Eight of these screws hold the end caps of an air cylinder, and the customer mounts the cylinder by them, so 40,000 are needed a year. Take the underside of the head as datum. The shank first passes 6.5 mm of aluminium cap through a 10.5 mm hole, then enters an M10 x 1 thread in the aluminium barrel, tapped 18 mm deep. The head sits in a counterbore 14.8 mm across and 8 mm deep and must not stand out of it. From outside, the customer either drives in an M6 screw, which may reach 17 mm below the cap's face, or passes an M5 bolt through the full length. Fitters tighten it with a 10 mm hexagon key to 25 N m. In service it sees up to 0.9 kN along its axis, in factory air from -20 to 80 °C.

At 40,000 a year, cold heading pays: it forms head and socket in 23MnB4, and the M10 x 1 thread is rolled. The core is then drilled and tapped. The screw is tempered to class 10.9 and zinc plated.

Tightening governs its strength. 25 N m gives about 25 / (0.2 x 0.010) = 12.5 kN. Between the M10 root and the M6 thread 32 mm² remains, so the stress is 390 MPa against a yield of 940 MPa.

The head is 14 mm across and 7.2 mm high, 0.8 mm below the cap's face. Its twelve-point socket, 10.1 mm across flats and 4 mm deep, takes the key every 30°. A cone below it guides the customer's screw into the M6 thread, which runs from 5.2 to 18 mm below the head's top. The rest of the core is 5.2 mm, which clears an M5 bolt. With 22 mm under the head, 15.5 mm enters the barrel.

The part in FreeCAD (millimetres):

```python
"""Flange screw. Hollow screw: the head stands on z = 0 and the shank points to -Z."""

import math

import FreeCAD as App
import Part
from FreeCAD import Vector

HEAD_D = 14
HEAD_H = 7.2
HEAD_R = 0.5
SOCKET_AF = 10.1  # twelve-point, with the ISO 4762 play for a 10 mm hexagon key
SOCKET_DEPTH = 4
SOCKET_MOUTH, SOCKET_CONE = 12, 120
FUNNEL_D, FUNNEL_FLOOR_D = 9.4, 7.2  # cone from the socket's floor to a flat ring round the mounting thread
FUNNEL_DEPTH = 5.2
MOUNT_D = 6
MOUNT_DEPTH = 18
THROUGH_D = 5.2  # passes an M5 through bolt
SCREW_D, SCREW_P = 10, 1  # M10 x 1
SCREW_L = 22
SCREW_THREAD_L = 18
SCREW_TIP = 0.8
SHANK_D = SCREW_D - 0.65 * SCREW_P  # the size that the thread is rolled from


def half_section(*corners):
    """Half of a round piece's section, from its corners as (diameter, z)."""
    points = [Vector(d / 2, 0, z) for d, z in corners]
    return Part.Face(Part.makePolygon(points + points[:1]))


def rims(part, *circles):
    """The circular edges at these (diameter, z)."""
    return [edge for edge in part.Edges if isinstance(edge.Curve, Part.Circle)
            and any(abs(2 * edge.Curve.Radius - d) < 1e-3 and abs(edge.Curve.Center.z - z) < 1e-3 for d, z in circles)]


def socket_prism():
    """Two hexagons, 30 degrees apart, from the socket's floor to the top of the head."""
    corner_r = SOCKET_AF / 2 / math.cos(math.radians(30))
    prisms = []
    for turn in (0, 30):
        angles = [math.radians(turn + 60 * i) for i in range(6)]
        points = [Vector(corner_r * math.cos(a), corner_r * math.sin(a), HEAD_H - SOCKET_DEPTH) for a in angles]
        hexagon = Part.Face(Part.makePolygon(points + points[:1]))
        prisms.append(hexagon.extrude(Vector(0, 0, SOCKET_DEPTH)))
    return prisms[0].fuse(prisms[1]).removeSplitter()


origin, z_axis = Vector(0, 0, 0), Vector(0, 0, 1)
thread_end = SCREW_THREAD_L - SCREW_L
screw = half_section((0, -SCREW_L), (SCREW_D, -SCREW_L), (SCREW_D, thread_end), (SHANK_D, thread_end), (SHANK_D, 0),
                     (HEAD_D, 0), (HEAD_D, HEAD_H), (0, HEAD_H)).revolve(origin, z_axis, 360)
screw = screw.makeFillet(HEAD_R, rims(screw, (HEAD_D, HEAD_H)))
screw = screw.makeChamfer(SCREW_TIP, rims(screw, (SCREW_D, -SCREW_L)))
screw = screw.cut(socket_prism())

mouth_h = SOCKET_MOUTH / 2 / math.tan(math.radians(SOCKET_CONE / 2))
screw = screw.cut(Part.makeCone(0, SOCKET_MOUTH / 2, mouth_h, Vector(0, 0, HEAD_H - mouth_h)))

bore = half_section((0, HEAD_H - SOCKET_DEPTH), (FUNNEL_D, HEAD_H - SOCKET_DEPTH),
                    (FUNNEL_FLOOR_D, HEAD_H - FUNNEL_DEPTH), (MOUNT_D, HEAD_H - FUNNEL_DEPTH),
                    (MOUNT_D, HEAD_H - MOUNT_DEPTH), (THROUGH_D, HEAD_H - MOUNT_DEPTH), (THROUGH_D, -SCREW_L),
                    (0, -SCREW_L)).revolve(origin, z_axis, 360)
screw = screw.cut(bore)

result = screw.removeSplitter()
Part.show(result)
```
